Two conveyor beds are joined by lowering one onto the other, and this part, one on each side, makes the catch. All positions count from the M8 bolt that holds it, 15 mm inside its own bed's end. It lies 1.6 mm outside an upright web, above a ledge 17.3 mm below the bolt that runs back along the bed. It must drop over a 12 mm sleeve, 8 mm long, that lies 30 mm ahead at bolt height when the beds butt. The next bed's first axle blocks the way down from 49.9 mm ahead, and its own bed's axle passes 24.4 mm above the bolt, 23 mm back. A loaded bed hanging by this end puts 1.5 kN upward on it; 16,000 a year, indoors.

Everything happens in one plane, so a flat plate blanked and pierced in one stroke is enough, then tumbled and zinc plated. I choose 4 mm S355, which lies well within the sleeve's 8 mm.

The throat is 15 mm wide, 1.5 mm of play on each side of the sleeve, and its rounded top seats on it. A 10 mm finger closes the front and ends 47.5 mm from the bolt, 2.4 mm short of the axle it must pass. Above the throat 12 mm of metal remains. Even if the full 7.5 mm lever acted there, 1,500 × 7.5 / 96 mm³ gives 117 MPa, a third of yield.

One bolt alone would let the plate turn. A heel therefore runs 48 mm back, 0.3 mm above the ledge, and bears on it with about 1,500 × 30 / 45 = 1,000 N. The top edge, 18 mm up, stays below the bed's own axle.

The part in build123d (millimetres):

```python
"""Hook. Its long heel bears on the rail's lower flange when the bed hangs on it."""

from build123d import *

CORNER = 3
COUPLING_INSET = 15
COUPLING_HOLE = 8.4  # ISO 273 fine
HOOK_BACK, HOOK_TOP, HOOK_HEEL = 48, 18, 17  # the plate's edges, from its bolt
HOOK_T = 4
FINGER_W, FINGER_DROP, FINGER_TIP = 10, 9, 4
HOOK_PLAY = 1.5  # each side of the sleeve when the rails butt
SLEEVE_D = 12
HOOK_BODY, THROAT = [2 * COUPLING_INSET + s * (SLEEVE_D / 2 + HOOK_PLAY) for s in (-1, 1)]
HOOK_OUTLINE = [  # x, y and corner radius, about the bolt
    (-HOOK_BACK, -HOOK_HEEL, CORNER), (COUPLING_INSET, -HOOK_HEEL, CORNER), (HOOK_BODY, -FINGER_DROP, CORNER),
    (HOOK_BODY, SLEEVE_D / 2, SLEEVE_D / 2), (THROAT, SLEEVE_D / 2, SLEEVE_D / 2),
    (THROAT, -FINGER_DROP, FINGER_TIP), (THROAT + FINGER_W, -FINGER_DROP, FINGER_TIP),
    (THROAT + FINGER_W, HOOK_TOP, FINGER_W), (-HOOK_BACK, HOOK_TOP, CORNER)]

with BuildPart() as hook:
    with BuildSketch() as outline:
        Polygon([(x, y) for x, y, _ in HOOK_OUTLINE], align=None)
        for x, y, radius in HOOK_OUTLINE:
            fillet(outline.vertices().sort_by_distance((x, y, 0))[0], radius)
        Circle(COUPLING_HOLE / 2, mode=Mode.SUBTRACT)
    extrude(amount=HOOK_T)

result = hook.part
```
